A small camera looks forward from a robot hand, and this plate holds it. Five a year, used indoors.

All sizes are from the lens axis. The plate lies across the ends of two cheeks, each 6 mm thick, with outer faces 50 mm apart. They reach from 8.5 mm above the axis to 10.5 mm below it. Their lower outer corners follow a circle of 31.5 mm radius, centred 13.5 mm above the axis. Each cheek takes two 2.2 mm screws, 22 mm out to the side and 5 mm above and below the axis.

The camera's board measures 28 × 18 mm, is 1.2 mm thick and has two screw holes 11 mm to either side, for 2.2 × 6.5 mm thread-forming screws. On its front stands a housing 13 mm square and 3.3 mm high, then a barrel 11 mm in diameter that ends 8.5 mm in front of the board. Nothing may stand in front of the lens. The camera weighs 4 g.

With only 4 g to carry, the plate's job is to set the lens's place and keep out of its view.

It is 3 mm thick and has the outline of the two cheeks and the gap between them, so nothing sticks out past its seat. On the back stand two bosses, 5 mm across and 4.5 mm high. The camera's board rests on them, and its housing stays 1.2 mm clear of the plate. The barrel passes through an 11.5 mm hole and ends 8.5 - 4.5 - 3 = 1 mm in front, where the rim can't shade it.

The bosses' pilot holes are 6.1 mm deep and stop 1.4 mm short of the front face, which stays closed. Four 2.5 mm holes clear the cheeks' screws.

PLA is stiff enough indoors. The plate is filament-printed solid on its flat front, bosses up, with no support.

The model, in CadQuery:

```python
"""Camera plate: x across, y forward from its back face, z up. The lens axis lies 13.5 mm below the origin, at z = -13.5."""

import cadquery as cq

PILOT = 1.7  # for 2.2 mm thread-forming screws
DISC_D = 64
CHEEK_T = 6
POST_PITCH, POST_HOLE = 10, 2.5  # two screws into the end of each cheek
VISOR_T = 3
VISOR_W = 50
VISOR_TOP = -5
VISOR_BOTTOM = -24
VISOR_EDGE = 1
LENS_D = 11
LENS_Z = -13.5
CAMERA_STAND = 4.5
CAMERA_BOSS = 5
CAMERA_SCREW_X = 11


def row(count, pitch):
    return [(k - (count - 1) / 2) * pitch for k in range(count)]


def across(y):
    """A plane square to the lens axis at that y, with the plate's x and z; it faces backward."""
    return cq.Workplane("XZ", origin=(0, y, 0))


POSTS = [(x, LENS_Z + z) for x in row(2, VISOR_W - CHEEK_T) for z in row(2, POST_PITCH)]
CAMERA_SCREWS = [(side * CAMERA_SCREW_X, LENS_Z) for side in (1, -1)]


def visor_blank():
    """The camera's mount without its holes; its lower corners follow a circle of 31.5 mm radius round the origin."""
    disc = across(VISOR_T).circle(DISC_D / 2 - VISOR_EDGE / 2).extrude(VISOR_T)
    return (
        across(VISOR_T)
        .center(0, (VISOR_TOP + VISOR_BOTTOM) / 2)
        .rect(VISOR_W, VISOR_TOP - VISOR_BOTTOM)
        .extrude(VISOR_T)
        .intersect(disc)
        .edges("|Y")
        .fillet(VISOR_EDGE)
    )


plate = (
    visor_blank()
    .copyWorkplane(across(0))
    .pushPoints([(0, LENS_Z)])
    .hole(LENS_D + 0.5)
    .copyWorkplane(across(0))
    .pushPoints(POSTS)
    .hole(POST_HOLE)
    .copyWorkplane(across(0))
    .pushPoints(CAMERA_SCREWS)
    .circle(CAMERA_BOSS / 2)
    .extrude(CAMERA_STAND)
    .copyWorkplane(across(-CAMERA_STAND))
    .pushPoints(CAMERA_SCREWS)
    .hole(PILOT, CAMERA_STAND + 1.6)
)

result = plate
```
